The carrying handle of a 1.45 kg household robot is a hollow shell, open underneath. This part closes it where the fingers go. Datum: the deck's top, at the middle of the handle's opening; x runs along the handle.

**Neighbours**
- Handle's arched opening: 105 mm wide at the deck, sides leaning in 10 degrees, top at 21.5 mm, upper corners R15.
- Handle's outside: 38 mm wide at the deck, each side leaning in 3.2 degrees. Its side walls are 2 mm thick.
- Four ribs inside the handle, at y = ±3 and ±9 mm, with lower edges at 21.7 mm.
- Four handle bosses at x = ±58.5, y = ±11 mm, ending 1.6 mm above the deck. Screws of 2.9 mm come up into them through the deck.

**Needs**
- Four bare fingers pull up with as much as 100 N.
- Leave an opening at least 85 mm wide at the deck and 17 mm high.
- No sharp edge at the fingers, and no loose fit to the eye.

The fingers need a smooth arch, and the shell needs a floor. A strip of ABS, 2 mm thick, does both. It follows the opening with 0.1 mm of play and runs out to 0.1 mm inside the handle's side faces, so that only a fine seam shows.

It need not carry the pull alone: when pulled, it bears on the lower edges of the handle's side walls, and its middle on the ribs, which lie 0.3 mm above it. The ribs are 6 mm apart, a short span for 2 mm of plastic. What stays open is 100.8 mm wide at the deck and 19.4 mm high. The edges toward the fingers are rounded with 1.8 mm, nearly the full thickness.

At each foot a flange, 12 x 33.2 mm and 1.6 mm thick, fills the gap between bosses and deck. The handle's own screws pass through 3.3 mm holes and clamp it, so it needs no fastening of its own. Injection moulding gives the arch, the flanges and the visible surface in one piece.

The part in build123d (millimetres):

```python
"""Handle liner. The deck's top, the brief's datum, lies at z = 61."""

import math
from functools import cache
from build123d import *

WALL = 2.0
THIN = 1.6
CLEARANCE = 3.3
CORNERS = [(1, 1), (-1, 1), (-1, -1), (1, -1)]
DECK_Z = 61.0
BODY = 213.0
HANDLE_Z = 90.0
HANDLE_FOOT_W = 38.0
HANDLE_SIDE_ANGLE = 3.2
ARCH_W, ARCH_Z, ARCH_ANGLE, ARCH_R = 105.0, 82.5, 10.0, 15.0
LINER_T = 2.0
HANDLE_SCREWS = [(58.5 * i, 11 * j) for i, j in CORNERS]


def tan(degrees):
    return math.tan(math.radians(degrees))


def rounded(z, length, width, radius, at=(0, 0)):
    """A rectangle with round corners at height z."""
    with BuildSketch(Plane.XY.offset(z)) as sketch:
        with Locations(at):
            RectangleRounded(length, width, radius)
    return sketch.sketch


def outline(plane, corners):
    """A polygon through (x, y) or (x, y, corner radius)."""
    area = sum(a[0] * b[1] - a[1] * b[0] for a, b in zip(corners, corners[1:] + corners[:1]))
    with BuildSketch(plane) as sketch:
        Polygon(*[c[:2] for c in (corners if area > 0 else corners[::-1])], align=None)
        for x, y, radius in (c for c in corners if len(c) == 3):
            fillet(sketch.vertices().sort_by_distance((x, y, 0))[0], radius)
    return sketch.sketch


def cones(places, z0, d0, z1, d1, mode=Mode.ADD):
    (z0, d0), (z1, d1) = sorted([(z0, d0), (z1, d1)])
    with Locations(*[(x, y, (z0 + z1) / 2) for x, y in places]):
        if d0 == d1:
            return Cylinder(d0 / 2, z1 - z0, mode=mode)
        return Cone(d0 / 2, d1 / 2, z1 - z0, mode=mode)


def bores(places, mouth, end, d, draft=0.0):
    """Round holes, d across at their mouths."""
    return cones(places, mouth, d, end, d - 2 * abs(end - mouth) * tan(draft), Mode.SUBTRACT)


def handle_section(inset, top=HANDLE_Z + 1):
    """The handle seen along x: its sides lean in."""
    half = lambda z: HANDLE_FOOT_W / 2 - inset - (z - DECK_Z) * tan(HANDLE_SIDE_ANGLE)
    low = DECK_Z - 1
    return outline(Plane.YZ, [(-half(low), low), (half(low), low), (half(top), top), (-half(top), top)])


def arch(grown=0.0, low=DECK_Z - 1):
    """The handle's opening seen along y, grown by that much."""
    half = lambda z: ARCH_W / 2 + grown - (z - DECK_Z) * tan(ARCH_ANGLE)
    top = ARCH_Z + grown
    return outline(Plane.XZ, [(-half(low), low), (half(low), low), (half(top), top, ARCH_R + grown), (-half(top), top, ARCH_R + grown)])


@cache
def make_handle_liner():
    screw_x = HANDLE_SCREWS[0][0]
    with BuildPart() as liner:
        extrude(arch(-0.1, DECK_Z), HANDLE_FOOT_W, both=True)
        extrude(arch(-0.1 - LINER_T), HANDLE_FOOT_W, both=True, mode=Mode.SUBTRACT)
        extrude(handle_section(0.1), BODY / 2, both=True, mode=Mode.INTERSECT)
        inner = [f for f in liner.faces() if abs(f.normal_at().Y) < 0.01 and f.center().Z > DECK_Z + 1 and f.normal_at().dot(f.center() - Vector(0, 0, DECK_Z)) < 0]
        fillet([e for f in inner for e in f.edges() if abs(e.center().Y) > 1], 1.8)
        # flanges, clamped between the handle's bosses and the deck
        for side in (1, -1):
            extrude(rounded(DECK_Z, 12, HANDLE_FOOT_W - 2 * WALL - 0.8, 1, (side * (screw_x - 1.2), 0)), THIN)
        bores(HANDLE_SCREWS, DECK_Z, DECK_Z + THIN, CLEARANCE)
    return liner.part


result = make_handle_liner()
```
